At the foot of each of four lifting screws in a pallet vehicle sits a piece that ends the upward stroke, and on one screw it also shows the deck's position to two proximity switches; 800 are needed a year. The screw is 20 across with an M8 thread in its lower end, and its stroke is 100. From that end in the low position, the switches' axes lie 17 below and 91 above, with their faces 20 from the screw's axis and a range of 4, while a fixed plate with a 24 mm hole has its underside 106 above; contact must come 3 after full stroke, possibly with the whole 16 kN peak on one piece, and it is fitted from below through a 46 mm hole.

Two diameters do the two jobs. A flange 36 across passes the switches at a gap of 2; the neck, 28 across, is 6 away and out of their range. The flange is 8 high and placed so that its lower edge reaches the low switch's axis and its upper edge the high one's, at the ends of the stroke.

The top stands 3 above the screw's end, in a 20.2 mm counterbore that centres it. That brings it to the plate 3 after full stroke. The neck overlaps the 24 mm hole by a ring of about 120 mm², so 16 kN on one collar gives some 133 MPa.

An M8 screw from below holds it, its head sunk 9 deep. At the stop this screw takes the 16 kN in tension, 437 MPa on its 36.6 mm², so it must be of class 8.8 (proof stress 580 MPa) or higher. The piece is wholly round, so it is turned from free-cutting bar and zinc plated.

CAD program (build123d, mm):

```python
"""Stop collar, the way up it is fitted. z = 0 is the flange's lower face; the lifting screw's end seats at z = 17."""

from build123d import *

CLEARANCE = {3: 3.4, 4: 4.5, 5: 5.5, 6: 6.6, 8: 9, 10: 11}  # ISO 273 medium
EDGE = 0.5  # chamfer on turned pieces
JACK_SCREW_D = 20
JACK_HEAD_D = 36
COLLAR_H, COLLAR_SEAT, COLLAR_BORE, COLLAR_NECK, COLLAR_FLAG = 20, 3, 9, 28, 8
COLLAR_OUTSIDE = [(JACK_HEAD_D / 2 - EDGE, 0), (JACK_HEAD_D / 2, EDGE), (JACK_HEAD_D / 2, COLLAR_FLAG - EDGE), (JACK_HEAD_D / 2 - EDGE, COLLAR_FLAG), (COLLAR_NECK / 2, COLLAR_FLAG),
                  (COLLAR_NECK / 2, COLLAR_H - EDGE), (COLLAR_NECK / 2 - EDGE, COLLAR_H)]
COLLAR_INSIDE = [(JACK_SCREW_D / 2 + 0.6, COLLAR_H), (JACK_SCREW_D / 2 + 0.1, COLLAR_H - 0.5), (JACK_SCREW_D / 2 + 0.1, COLLAR_H - COLLAR_SEAT), (CLEARANCE[8] / 2, COLLAR_H - COLLAR_SEAT),
                 (CLEARANCE[8] / 2, COLLAR_BORE), (7.5, COLLAR_BORE), (7.5, 0)]
profile = COLLAR_OUTSIDE + COLLAR_INSIDE

with BuildPart() as body:
    with BuildSketch(Plane.XZ):
        with BuildLine():
            Polyline(*profile, close=True)
        make_face()
    revolve(axis=Axis.Z)

result = body.part
```
